Design the piece that ends a servo motor's lamination stack at the front and locates it in the front housing. The stack is 120 mm square with corner recesses 22 mm deep, and nominally 129 mm long, but it can only be built to the nearest 0.5 mm sheet. Between the joint faces at both ends, the finished stator must measure 133 ±0.05 mm.

From the motor's axis, seen from the rear with x to the right and y up:
- The housing's register is 103 mm across. The first 3.5 mm of its depth are for this piece; an O-ring on the 100 mm potted winding head takes the rest.
- The winding heads reach a radius of 48 mm and must pass through.
- Four M6 tie screws at (±29, ±53) clamp the joint with 6.7 kN each.
- Two 5 mm stacking pins stand at (53, -29) and (-53, 29); the housing's dowel later takes the first place.

The joint also earths the stack. Yearly need: 3,000.

The stack's length varies by whole sheets, but the finished stator may vary by only 0.05 mm. So this plate has to be machined after it is joined to the stack. I make it of S235, which welds to the sheets and turns cleanly. It is laser-cut to the stack's outline and drilled, welded on, and then turned true to the stator's bore.

Turning leaves a flange 2 mm thick and a pilot 3.5 mm long. The pilot is 102.98 mm across, which gives 0.02 mm of play in the register and so keeps the air gap even. The 99 mm bore clears the winding heads by 1.5 mm and leaves the pilot a wall of 2 mm.

The tie screws get 6.6 mm holes and the pins 5.2 mm holes. The joint face stays bare when the outside is painted, so that the clamped metal carries the earth.

The part in OpenSCAD (millimetres):

```openscad
// Front end plate.

$fn = 192;

WIDTH = 120;
LEDGE = 38;  // from the axis to the walls of the corner recesses
RECESS_R = 12;
EDGE_R = 1.5;
PLATE_T = 2;  // the stator's end plates, as faced
EAR_FAR = 53;
EAR_NEAR = 29;
TIE_HOLES = [for (y = [EAR_FAR, -EAR_FAR], x = [EAR_NEAR, -EAR_NEAR]) [x, y]];
STACKING_HOLES = [[EAR_FAR, -EAR_NEAR], [-EAR_FAR, EAR_NEAR]];
TIE_CLEAR = 6.6;  // M6
STACKING_D = 5.2;
PLATE_BORE = 99;
PILOT_L = 3.5;
FRONT_POT_D = 100;
GLAND_DEPTH = 1.5;
PILOT_PLAY = 0.02;
eps = 0.01;

// The square section with its four recesses.
module body_section() {
    offset(r = EDGE_R) offset(delta = -EDGE_R)
        offset(r = -RECESS_R) offset(delta = RECESS_R)
            union() {
                square([WIDTH, 2 * LEDGE], center = true);
                square([2 * LEDGE, WIDTH], center = true);
            }
}

// From the pilot's tip into the plate; z = 0 lies on the stack.
module pilot() {
    d = FRONT_POT_D + 2 * GLAND_DEPTH - PILOT_PLAY;
    tip = PLATE_T + PILOT_L;
    rotate_extrude()
        polygon([
            [0, -tip],
            [(d - 0.6) / 2, -tip],
            [d / 2, -(tip - 0.3)],
            [d / 2, -PLATE_T / 2],
            [0, -PLATE_T / 2]
        ]);
}

module hole(d) {
    translate([0, 0, -PLATE_T - PILOT_L - eps])
        cylinder(d = d, h = PLATE_T + PILOT_L + 2 * eps);
}

difference() {
    union() {
        translate([0, 0, -PLATE_T])
            linear_extrude(PLATE_T) body_section();
        pilot();
    }
    hole(PLATE_BORE);
    for (p = TIE_HOLES) translate(p) hole(TIE_CLEAR);
    for (p = STACKING_HOLES) translate(p) hole(STACKING_D);
}
```
